- Holds a TIG torch's metal gas nozzle on live copper without letting the nozzle become live.
- Datum: underside of the plastic ring above it; depths run down.
- Copper nose: water-cooled, M25x1.5, from the ring down to depth 13.
- A brass nut, 32 mm across, sits on the nose at depth 0 to 5, is live, and must be covered.
- Nozzle: 43 mm outside, M39x1.5 inside, rim at depth 2, thread running to depth 14. It weighs under 0.1 kg and is changed by hand.
- 200 A, ignition pulses of 9 kV, radiant heat from the arc.
- 120 a year, plus spares.

PTFE stands the heat and the ignition voltage, and its slippery thread lets a hot nozzle come off by hand. It creeps under load, so this piece carries the nozzle and nothing else; the brass nut does the clamping.

It is turned from rod, with both threads cut in one chucking to keep the nozzle true to the electrode. The inner thread grips the cooled nose over 7.5 mm. Above it a recess 32.5 mm across and 5.5 mm deep swallows the nut with 0.5 mm to spare below, so the insulator seats on the plastic ring instead of on the nut.

Outside, a flange 42 mm across and 2 mm thick stops the nozzle's rim. A relief groove under it lets the nozzle screw fully home. Between groove and nut recess the wall is 2.15 mm, the thinnest insulation in the piece, but at some 20 kV/mm sound PTFE holds about 43 kV there. A spark runs more easily over the bottom face, where copper and nozzle are some 6 mm apart: at 3 kV/mm air holds 18 kV there at best. Argon, which fills the nozzle in use, holds about a fifth of that, some 3.6 kV, so this face alone does not keep a 9 kV pulse off the nozzle. With the electrode set 2 mm from the pipe, the pulse sparks there first; away from the pipe it can make the nozzle live. Strike only with the electrode set at the pipe and hands off the nozzle. In the voltage test, watch that face first, then the wall; a pass in air does not prove it in argon.

CAD program (CadQuery, mm):

```python
"""Nozzle insulator. Z runs up the torch; the plastic ring's underside, depth 0, is at Z = 87."""

import cadquery as cq

NOZZLE_D = 43
NOZZLE_TOP = 85
NOZZLE_THREAD = 39
RING_LOW = 87
CORE_LOW = 74
JACKET_NOSE = 25
CORE_NUT_D = 32
CORE_NUT_THICK = 5


def turned(profile):
    """Revolves a half section (radius, z) about Z."""
    return cq.Workplane("XZ").polyline(profile).close().revolve(360, (0, 0), (0, 1))


r, bore, room, floor = NOZZLE_THREAD / 2, JACKET_NOSE / 2, CORE_NUT_D / 2 + 0.25, RING_LOW - CORE_NUT_THICK - 0.5
# it sits on the cooled nose, covers the core nut, and carries only the nozzle
insulator = turned([(bore, CORE_LOW), (r - 1, CORE_LOW), (r, CORE_LOW + 1), (r, NOZZLE_TOP - 3), (r - 1.1, NOZZLE_TOP - 3), (r - 1.1, NOZZLE_TOP),
                    (NOZZLE_D / 2 - 0.5, NOZZLE_TOP), (NOZZLE_D / 2 - 0.5, RING_LOW), (room, RING_LOW), (room, floor), (bore, floor)])

result = insulator
```
